A robot's elbow motor stands shaft down over a greased reducer in a cast arm. This part carries the motor and centres it. Datum: elbow axis, z 0 at the arm's machined deck, z up.

- Arm: 56 mm bore through a 13 mm deck; four M4 threads on 72 mm, at 15°, 105°, 195° and 285°. Sunk screw heads on an 84 mm circle lie just under the deck face.
- Motor: 60 mm square flange, 8 mm thick; pilot 50 × 3 mm; four 5.5 mm holes on 70 mm at 45°. Its face belongs at z 9. Its own shaft seal keeps grease out along the shaft.
- Reaction torque at most 4 N m; motor 1.3 kg.
- No grease may pass upward, since belts and a brake run beside it.
- Deck pad 83 mm across.
- 400 a year.

The reducer's input must run true to the arm's bore, so the spigot for the arm and the bore for the motor's pilot are turned in one chucking. 6061 is ample for 4 N m, and it is anodised.

The flange is 82 mm across and 9 mm thick. Its 4 mm spigot enters the arm's bore with 0.03 mm of play. M5 × 16 screws through the motor's 8 mm flange reach 8 mm into the 9 mm threads, so they stop short of the deck. The four M4 heads stand beside the motor's square flange with 1.3 mm to spare, so the motor can stay on when the flange comes off.

Grease has two ways up, under the flange and round the motor's pilot. Each face therefore has an O-ring groove, 1.2 mm deep for a 1.5 mm cord, which squeezes it by a fifth. Both lie inside the screw holes.

CAD program (OpenSCAD, mm):

```openscad
// J2 motor flange.

$fn = 96;
eps = 0.01;

CLEAR_4 = 4.5;
LEAD_IN = 0.5;  // chamfer at bores and spigots
FIT = 0.03;  // play of a spigot in its bore

SERVO_PILOT = 50;
SERVO_PCD = 70;
SEAL_CORD = 1.5;
SEAL_GROOVE = 2;
SEAL_DEPTH = 1.2;
MOTOR_SEAL = 58;
J2_BORE = 56;
FLANGE_D = 82;
FLANGE_T = 9;
FLANGE_SPIGOT = 4;
FLANGE_HOLES_PCD = 72;
FLANGE_MOTOR_HOLES_D = 5;
// O-rings in its two faces, round the spigot and round the motor's pilot, keep the grease from the belts and the brake
DECK_SEAL = MOTOR_SEAL;
PILOT_SEAL = 54;

bore_r = SERVO_PILOT / 2;
spigot_r = (J2_BORE - FIT) / 2;
flange_r = FLANGE_D / 2;

module flange_profile() {
    polygon([
        [bore_r, -FLANGE_SPIGOT],
        [spigot_r - LEAD_IN, -FLANGE_SPIGOT],
        [spigot_r, -FLANGE_SPIGOT + LEAD_IN],
        [spigot_r, 0],
        [flange_r - LEAD_IN, 0],
        [flange_r, LEAD_IN],
        [flange_r, FLANGE_T - LEAD_IN],
        [flange_r - LEAD_IN, FLANGE_T],
        [bore_r + LEAD_IN, FLANGE_T],
        [bore_r, FLANGE_T - LEAD_IN]
    ]);
}

// Profile of a groove in a face, for an O-ring of bore d, from z0 up to z1.
module seal_groove(d, z0, z1) {
    translate([(d + SEAL_CORD - SEAL_GROOVE) / 2, z0])
        square([SEAL_GROOVE, z1 - z0]);
}

module drill(d, pcd, start) {
    for (k = [0:3])
        rotate([0, 0, start + 90 * k])
            translate([pcd / 2, 0, -eps])
                cylinder(d = d, h = FLANGE_T + 2 * eps);
}

difference() {
    rotate_extrude($fn = 192)
        difference() {
            flange_profile();
            seal_groove(DECK_SEAL, -eps, SEAL_DEPTH);
            seal_groove(PILOT_SEAL, FLANGE_T - SEAL_DEPTH, FLANGE_T + eps);
        }
    drill(CLEAR_4, FLANGE_HOLES_PCD, 15);
    drill(FLANGE_MOTOR_HOLES_D, SERVO_PCD, 45);
}
```
